This is the operating panel of a stone saw's hanging control box, worked with wet gloves; 60 a year. The box has a recess of 391 x 271 mm, 8 mm deep, with M4 threads at 372 x 250 mm round its centre.

The panel carries a controller with a 346 x 160 mm bezel and a 310 x 140 mm body, on M4 screws at 330 x 144 mm; and an ammeter with an 88 x 38 mm bezel and a 58 x 28 mm body, on two M4 screws 76 mm apart. Three devices need 22 mm holes: a selector with a 28 mm head, a start button of 44 mm and an emergency stop of 46 mm. Nobody may hit start when reaching for stop.

The panel is 390 x 270 mm, which leaves 0.5 mm all round in the recess. It is 5052 aluminium, 3 mm thick: stiff enough for a hard push on the stop button, and 5 mm below the box's rim. Laser cutting makes every opening in one go, and bare 5052 stands wet hands.

The controller is the largest item and goes on top, 42 mm above centre, in a cut-out of 312 x 142 mm. Everything else shares one row, 85 mm below centre: the ammeter at the left in a 60 x 30 mm cut-out, then selector, start and stop.

Their 22.5 mm holes lie at -17, 49 and 124 mm. The pitches differ because the heads do; between one head and the next there are always 30 mm, so a glove meets one at a time. The stop comes last, at the right, with no other control beyond it. Ten 4.5 mm holes take the M4 screws.

The part in CadQuery (millimetres):

```python
"""Pendant panel."""

import cadquery as cq

SIDES = (-1, 1)
CLEAR = {4: 4.5, 5: 5.5, 6: 6.6, 8: 9, 10: 11, 12: 13.5, 16: 17.5, 20: 22}
PANEL = (390, 270, 3)
PANEL_HOLES = (372, 250)
CONTROLLER, CONTROLLER_Z, METER, METER_X, BUTTON_XS, BUTTON_Z = (346, 160), 42, (88, 38), -110, (-17, 49, 124), -85


def both(size):
    return -size / 2, size / 2


def corners(a, b):
    return [(u * a / 2, v * b / 2) for u in SIDES for v in SIDES]


def rounded_plate(width, height, radius, x=0, z=0):
    return (
        cq.Workplane("XZ")
        .center(x, z)
        .rect(width, height)
        .extrude(PANEL[2])
        .edges("|Y")
        .fillet(radius)
    )


CONTROLLER_SCREWS = [(x, CONTROLLER_Z + z) for x, z in corners(CONTROLLER[0] - 16, CONTROLLER[1] - 16)]
METER_SCREWS = [(METER_X + x, BUTTON_Z) for x in both(METER[0] - 12)]

result = (
    rounded_plate(*PANEL[:2], 3)
    .cut(rounded_plate(CONTROLLER[0] - 34, CONTROLLER[1] - 18, 2, z=CONTROLLER_Z))
    .cut(rounded_plate(METER[0] - 28, METER[1] - 8, 2, x=METER_X, z=BUTTON_Z))
    .pushPoints([(x, BUTTON_Z) for x in BUTTON_XS])
    .circle(22.5 / 2)
    .cutBlind(PANEL[2])  # 22 mm buttons
    .pushPoints(corners(*PANEL_HOLES) + CONTROLLER_SCREWS + METER_SCREWS)
    .circle(CLEAR[4] / 2)
    .cutBlind(PANEL[2])
)
```
